- Closes the connector box on a robot's base and carries everything the user plugs in or presses.
- Datum: middle of the box's front face, which is 46 × 66 mm with 4 mm corners.
- Behind it is a window of 32 × 58 mm. M3 threads lie at 19 mm to each side and 28 mm up and down, and take 6 mm of an M3 × 8 screw.
- Power inlet: M20 thread, 24 mm flange behind, nut 23.4 mm across flats in front. Its cable is the heaviest.
- Two signal sockets: M10 thread, 13 mm collar in front, nut 12.4 mm across flats behind.
- Brake release button: M8 thread, 11 mm collar in front, nut 10.2 mm across flats behind.
- Status lamp: M6 thread, 7.5 mm collar in front, nut 8 mm across flats behind.
- Plugs are pushed and pulled by hand; the face is wiped down.
- 1,000 a year.

This is a flat plate with nine holes, so laser cutting makes it in one step with no tooling. I use 5052-H32 sheet, tumbled to break the edges and anodised for wiping. At 2 mm thick, an M3 × 8 screw has its 6 mm left for the thread.

The outline follows the box's face. The fittings must also clear each other and the window behind. The inlet goes low on the centre line, 16 mm below the middle, so that its heavy cable hangs free of the rest.

Lamp and button sit 3 mm above the middle and the signal sockets at 17 mm, each 8 mm to either side. That leaves 3 mm between the socket collars, 2 mm from socket to button, and at least 1.6 mm from button to inlet nut, wherever the nut's corners stop. Behind, where corners point at each other, the nuts of socket and button are 0.95 mm apart; a socket nut with a corner to the side comes closest, 0.84 mm from the window's edge. The holes for all five fittings are 0.2 mm over the thread size.

CAD program (FreeCAD, mm):

```python
"""Connector panel."""

import FreeCAD as App
import Part
from FreeCAD import Vector

CLEARANCE = {2: 2.4, 2.5: 2.9, 3: 3.4, 4: 4.5, 5: 5.5, 6: 6.6}  # ISO 273, medium
SOCKET_THREAD = 10
BOX_WIDTH = 46
BOX_HEIGHT = 66
BOX_CORNER = 4
PANEL_THICK = 2
PANEL_SCREWS = (38, 56)
INLET_AT, LAMP_AT, BUTTON_AT, SIGNAL_SOCKETS_AT = (0, -16), (-8, 3), (8, 3), ((-8, 17), (8, 17))  # their places across and up the panel
INLET_THREAD = 20
LAMP_THREAD = 6
BUTTON_THREAD = 8


def panel_screw_places(z=0):
    return [Vector(x * PANEL_SCREWS[0] / 2, y * PANEL_SCREWS[1] / 2, z) for x in (-1, 1) for y in (-1, 1)]


PANEL_HOLES = ((INLET_AT, INLET_THREAD + 0.2), (LAMP_AT, LAMP_THREAD + 0.2), (BUTTON_AT, BUTTON_THREAD + 0.2),
               *((at, SOCKET_THREAD + 0.2) for at in SIGNAL_SOCKETS_AT))

panel = Part.makeBox(BOX_WIDTH, BOX_HEIGHT, PANEL_THICK, Vector(-BOX_WIDTH / 2, -BOX_HEIGHT / 2, 0))
panel = panel.makeFillet(BOX_CORNER, [e for e in panel.Edges if e.BoundBox.ZLength > PANEL_THICK / 2])

holes = [Part.makeCylinder(CLEARANCE[3] / 2, PANEL_THICK + 2, place) for place in panel_screw_places(-1)]
for at, diameter in PANEL_HOLES:
    holes.append(Part.makeCylinder(diameter / 2, PANEL_THICK + 2, Vector(*at, -1)))
panel = panel.cut(holes)

result = panel
Part.show(result)
```
